This part closes the lower end of a hopping robot's leg, guides the 1.0 mm rod that passes through it, and forms the stop for the slider on that rod. The case above it ends in a flat ring, 5.0 mm across, with a 2.8 mm bore and four keyways 1.9 mm wide and 3.8 mm across, 0.7 mm deep. The slider's flat underside must come to rest 0.6 mm above that joint; it snaps back at up to 2 m/s after each hop, and must never stick to the joint. Ten are needed a year.

Sticking is the danger here, because the cap is glued in right under a moving part. The flange is 5.0 mm across and 0.6 mm thick, to match the case. From it rises a keyed spigot, 2.6 mm across with keys 1.7 mm wide and 3.6 mm across, leaving 0.1 mm a side for glue. It stops at 0.4 mm. Only a central boss of 2.2 mm goes on to 0.6, where the slider rests. The 0.2 mm step round the boss is a gutter that holds squeezed-out glue below the slider.

The boss also lengthens the rod's guide to 1.0 mm between the chamfers. The bore is 1.2 mm, which gives 0.1 mm a side as printed, with a 0.1 mm chamfer at both ends so that the rod doesn't catch. I print it in resin with the bore upright, to keep the bore round.

CAD program (build123d, mm):

```python
"""Foot cap. Z = 0 is the flange's underside; the joint with the case is at Z = 0.6, and the spigot points up."""

from build123d import *

GLUE_GAP = 0.1                  # a side, where glue takes up the scatter of a print
GUIDE_BORE = 1.2
LEAD_IN = 0.1
COLLAR_D = 5
FOOT_CAP_H = 0.6
CASE_WINDOW = 1.9
CASE_BORE, KEYWAY_D = 2.8, 3.8          # the case's bore, and its size across the keyways
KEYED_H, REST_H, REST_D = 0.4, 0.6, 2.2     # the foot cap's keyed spigot ends below the slider's rest: the gutter between them traps the glue
FLOOR = (Align.CENTER, Align.CENTER, Align.MIN)


def keyed_disc(disc_d, key_w, key_d):
    """A disc with four keys: the section of the case's hollow, and of what goes into it."""
    with BuildSketch(mode=Mode.PRIVATE) as section:
        Rectangle(key_d, key_w)
        Rectangle(key_w, key_d)
        Circle(key_d / 2, mode=Mode.INTERSECT)
        Circle(disc_d / 2)
    return section.sketch


def round_edges(part, diameter):
    return [e for e in part.edges().filter_by(GeomType.CIRCLE) if abs(e.radius - diameter / 2) < 1e-4]


play = 2 * GLUE_GAP
with BuildPart() as part:
    Cylinder(COLLAR_D / 2, FOOT_CAP_H, align=FLOOR)
    chamfer(part.edges().filter_by(GeomType.CIRCLE), LEAD_IN)
    extrude(keyed_disc(CASE_BORE - play, CASE_WINDOW - play, KEYWAY_D - play), FOOT_CAP_H + KEYED_H)
    chamfer([e for e in round_edges(part, KEYWAY_D - play) if e.arc_center.Z > FOOT_CAP_H + LEAD_IN], LEAD_IN)
    Cylinder(REST_D / 2, FOOT_CAP_H + REST_H, align=FLOOR)
    Hole(GUIDE_BORE / 2)
    chamfer(round_edges(part, GUIDE_BORE), LEAD_IN)

result = part.part
```
